- A window in the top of a toy robot's head. An infrared receiver looks up through it, so that a 38 kHz hand controller works from every side.
- Datum, in mm: x = 0 at the middle, y = 0 at the seam between front and rear body shells, z = 0 at the floor.
- Opening in the shells: y -21.35 to 17.15, 20.3 wide at the seam and about 16.3 at both ends, from z 215.9 upward.
- At the seam each side has a slot, |x| 10.5 to 14.5, y ±3.1, z 215.9 to 217.5. The shells close on it from front and rear.
- Ledges run under both long sides from |x| 6.5, with tops at z 215.85 at the seam, rising to about 216.05 at the ends.
- Receiver: 5 x 7 x 2.8, face up at z 226.2, with a bump of 1.9 radius on it; its leads leave toward the front.
- The toy is 230 tall and this is its highest point. A 0.8 m fall on the head, about 3 J, lands here.
- 100,000 a year.

Infrared has to pass and the head has to land on this piece, so it is clear ABS, tinted dark blue, moulded in a polished cavity.

A tab on each side, 6 mm wide and 1.25 mm thick, reaches to x 13.5 and is caught in the slots as the shells close. No screw or cement shows. The tabs only hold the lens down. Its rim starts at z 216.15, about 0.1 mm above the ledges' far ends but 0.25 mm above the slots' floor, so a blow reaches the ledges before it loads the tabs.

The inside is hollowed to 1.5 mm side walls and a roof about 1.6 mm thick at the middle. That keeps the path for infrared short and the wall even. Inner corners have a 0.7 mm radius against cracking.

Two ribs under the roof form the receiver's cradle, with ledges for its face and a stop at the rear end; it goes in from below and is glued. A fine groove across the top is styling.

The model, in CadQuery:

```python
"""Crown lens."""

import math
import cadquery as cq


def box(u0, u1, v0, v1):
    return [(u0, v0), (u1, v0), (u1, v1), (u0, v1)]


RIB_DRAFT = 0.6
THIN_CORNER_R = 0.7
CREST = [(210, 23, 28, 26, 2.6), (215, 22, 26.8, 25, 2.6), (219, 19.5, 24, 23, 2.7), (222, 17.3, 21.3, 21, 2.5), (225, 14, 18.3, 18.5, 2.3), (227.5, 9.8, 14, 15, 2.2),
         (229.2, 5.5, 9, 8.5, 2.2), (230, 1.2, 1.4, 1.4, 2)]
CROWN = [(-8, -21.2), (8, -21.2), (9.4, -12), (10, 0), (9.4, 10), (8, 17), (-8, 17), (-9.4, 10), (-10, 0), (-9.4, -12)]
CROWN_Z, CROWN_TAB = 216, (13.5, 3, 1.4)  # reach, half width, top above CROWN_Z
CROWN_LINE_Y = -15
CROWN_ROOF = [(y, half, height, height, 2) for y, half, height in ((-21, 13.5, 6), (-17, 13.6, 10), (-14, 14.3, 11.8), (-10, 15, 13.3), (0, 16.5, 14.5), (10, 15, 13.3), (13, 14, 12.6), (17, 12, 10.6))]  # the lens's inside
RECEIVER_SIZE, RECEIVER_Z = (5, 7, 2.8), 226.2  # TSOP38238 infrared receiver, which looks up through the crown
UPRIGHT = cq.Plane.named("ZX")  # rows along z, halves along y


def centred(rows):
    return [(s, -half, half, *rest) for s, half, *rest in rows]


def running(steps):
    """The totals of the steps so far, from 0."""
    totals = [0]
    for step in steps:
        totals.append(totals[-1] + step)
    return totals


def count_to(values, limit):
    """How many of the rising values lie at or below the limit."""
    return sum(value <= limit for value in values)


def spread(rows, count):
    """Rows at even steps, on curves that pass through the given ones and never overshoot them."""
    steps = [math.hypot(b[0] - a[0], max(abs(v - u) for u, v in zip(a[1:5], b[1:5]))) for a, b in zip(rows, rows[1:])]
    rates = [[(v - u) / h for u, v in zip(a, b)] for a, b, h in zip(rows, rows[1:], steps)]
    slopes = [rates[0], *([2 * p * q / (p + q) if p * q > 0 else 0 for p, q in zip(a, b)] for a, b in zip(rates, rates[1:])), rates[-1]]
    run, out = running(steps), []
    for i in range(count):
        s = i * run[-1] / (count - 1)
        k = min(count_to(run, s), len(steps)) - 1
        t, h = (s - run[k]) / steps[k], steps[k]
        out.append([(1 + 2 * t) * (1 - t) ** 2 * a + t * (1 - t) ** 2 * h * p + t * t * (3 - 2 * t) * b + t * t * (t - 1) * h * q for a, b, p, q in zip(rows[k], rows[k + 1], slopes[k], slopes[k + 1])])
    return out


def grown(rows, grow):
    """Rows of the body that lies that far outside (or, if negative, inside) the given one."""
    fine = spread(rows, 200)
    along, first, last = [r[0] for r in fine], fine[0][0], fine[-1][0]

    def row_at(s):
        k = min(max(count_to(along, s), 1), len(fine) - 1)
        return [a + (b - a) * (s - along[k - 1]) / (along[k] - along[k - 1]) for a, b in zip(fine[k - 1], fine[k])]

    out, pick = [], max if grow > 0 else min
    for r in fine[::3] + fine[-1:]:
        s = first - grow + (r[0] - first) * (last - first + 2 * grow) / (last - first)
        near = [(row_at(s + grow * math.sin(t)), grow * math.cos(t)) for t in (math.radians(a) for a in range(-90, 91, 3)) if first - 1e-6 <= s + grow * math.sin(t) <= last + 1e-6]
        low, high, *depths = (pick(way * row[i] + step for row, step in near) for i, way in ((1, -1), (2, 1), (3, 1), (4, 1)))
        spare = max(0.8 - low - high, 0) / 2
        out.append((s, -low - spare, high + spare, *(max(d, 0.4) for d in depths), r[5]))
    return out


def arch(s, low, high, depth, power, slope):
    """Half a section: from high to low across the parting, leaning in by the draft. Power 2 is an ellipse, 4 nearly square."""
    middle, half = (low + high) / 2, (high - low) / 2
    lean = min(slope * abs(depth), 0.6 * half)
    turns = [k * math.pi / 200 for k in range(201)]
    rise = [math.sin(t) ** (2 / power) if 0 < k < 200 else 0 for k, t in enumerate(turns)]
    fine = [(s, middle + (half - lean * r) * math.copysign(abs(math.cos(t)) ** (2 / power), math.cos(t)), depth * r) for t, r in zip(turns, rise)]
    run = running(map(math.dist, fine, fine[1:]))
    spots = [(count_to(run, d) - 1, d) for d in (run[-1] * k / 16 for k in range(1, 16))]
    points = [fine[0], *(tuple(a + (b - a) * (d - run[i]) / (run[i + 1] - run[i]) for a, b in zip(fine[i], fine[i + 1])) for i, d in spots), fine[-1]]
    ways = [cq.Vector(0, -lean, way * depth).normalized() * (run[-1] / 16) for way in (1, -1)]
    return cq.Edge.makeSpline([cq.Vector(*p) for p in points], tangents=ways, parameters=[float(k) for k in range(17)], scale=False)


def body(rows, side, at, grow=0.0):
    """The half of a smooth solid on that side of its parting (0: both halves), grown or shrunk all round."""
    rows = spread(grown(rows, grow) if grow else rows, 22)
    wires = []
    for k, (s, low, high, minus, plus, power) in enumerate(rows):
        a, b = rows[max(k - 1, 0)], rows[min(k + 1, len(rows) - 1)]
        slope = math.tan(math.radians(2)) * min(math.hypot(1, max(abs(b[1] - a[1]), abs(b[2] - a[2])) / (b[0] - a[0])), 4)
        edges = [arch(s, low, high, plus if way > 0 else -minus, power, slope) for way in ((side,) if side else (1, -1))]
        if side:
            edges.append(cq.Edge.makeLine(edges[0].endPoint(), edges[0].startPoint()))
        wires.append(cq.Wire.assembleEdges(edges).moved(at.location))
    return cq.Workplane(obj=cq.Solid.makeLoft(wires))


def inset(outline, by):
    """The outline with each side moved inward."""
    turn = math.copysign(1, sum(a[0] * b[1] - a[1] * b[0] for a, b in zip(outline, outline[1:] + outline[:1])))
    out = []
    for a, b, c in zip(outline[-1:] + outline, outline, outline[1:] + outline[:1]):
        m, n = (cq.Vector(p[1] - q[1], q[0] - p[0]).normalized() * turn for p, q in ((a, b), (b, c)))
        step = (m + n) * (by / (1 + m.dot(n)))
        out.append((b[0] + step.x, b[1] + step.y))
    return out


def drafted(outline, root, tip, angle=RIB_DRAFT, true_at=None):
    """A block that narrows by the draft from root to tip; the outline is its true size at the root, or at the level named."""
    rate = math.tan(math.radians(angle)) * math.copysign(1, tip - root)
    true_at = root if true_at is None else true_at
    start, end = ([cq.Vector(x, y, level) for x, y in inset(outline, rate * (level - true_at))] for level in (root, tip))
    sides = [[a, b, c, d] for a, b, c, d in zip(start, start[1:] + start[:1], end[1:] + end[:1], end)]
    faces = [cq.Face.makeFromWires(cq.Wire.makePolygon(points, close=True)) for points in (start, end, *sides)]
    return cq.Workplane(obj=cq.Solid.makeSolid(cq.Shell.makeShell(faces)))


def crown_hollow(wall):
    """The room under the crown, with all its corners rounded but those of its mouth."""
    roof = body(centred(CROWN_ROOF), 1, cq.Plane(origin=(0, 0, CROWN_Z - 2), xDir=(0, 1, 0), normal=(0, 0, 1)))
    room = roof.intersect(drafted(inset(CROWN, wall), CROWN_Z - 1, 232, true_at=CROWN_Z))
    return room.edges("not <Z").fillet(THIN_CORNER_R)


def receiver_cradle():
    """Two ribs under the crown's roof, with ledges for the receiver's face and a stop for its end."""
    half, end, thick = RECEIVER_SIZE[0] / 2 + 0.05, RECEIVER_SIZE[1] / 2 + 0.05, RECEIVER_SIZE[2]
    rib = drafted(box(half - 0.5, half + 1.1, -end - 1.1, end), 231, RECEIVER_Z - thick, true_at=RECEIVER_Z)
    rib = rib.cut(drafted(box(0, half, -end, end + 1), RECEIVER_Z - thick - 1, RECEIVER_Z, true_at=RECEIVER_Z))
    return rib.mirror("YZ", union=True)


def make_crown_lens():
    reach, half, thick = CROWN_TAB
    line = drafted(box(-12, 12, CROWN_LINE_Y - 0.25, CROWN_LINE_Y + 0.25), 232, 222, true_at=224)
    return (
        body(centred(CREST), 0, UPRIGHT, 0.1)
        .intersect(drafted(CROWN, CROWN_Z + 0.15, 232))
        .cut(line.cut(body(centred(CREST), 0, UPRIGHT, -0.2)))
        .union(drafted(box(-reach, reach, -half, half), CROWN_Z + 0.15, CROWN_Z + thick, 0))
        .cut(crown_hollow(1.5).cut(receiver_cradle()))
    )


result = make_crown_lens()
```
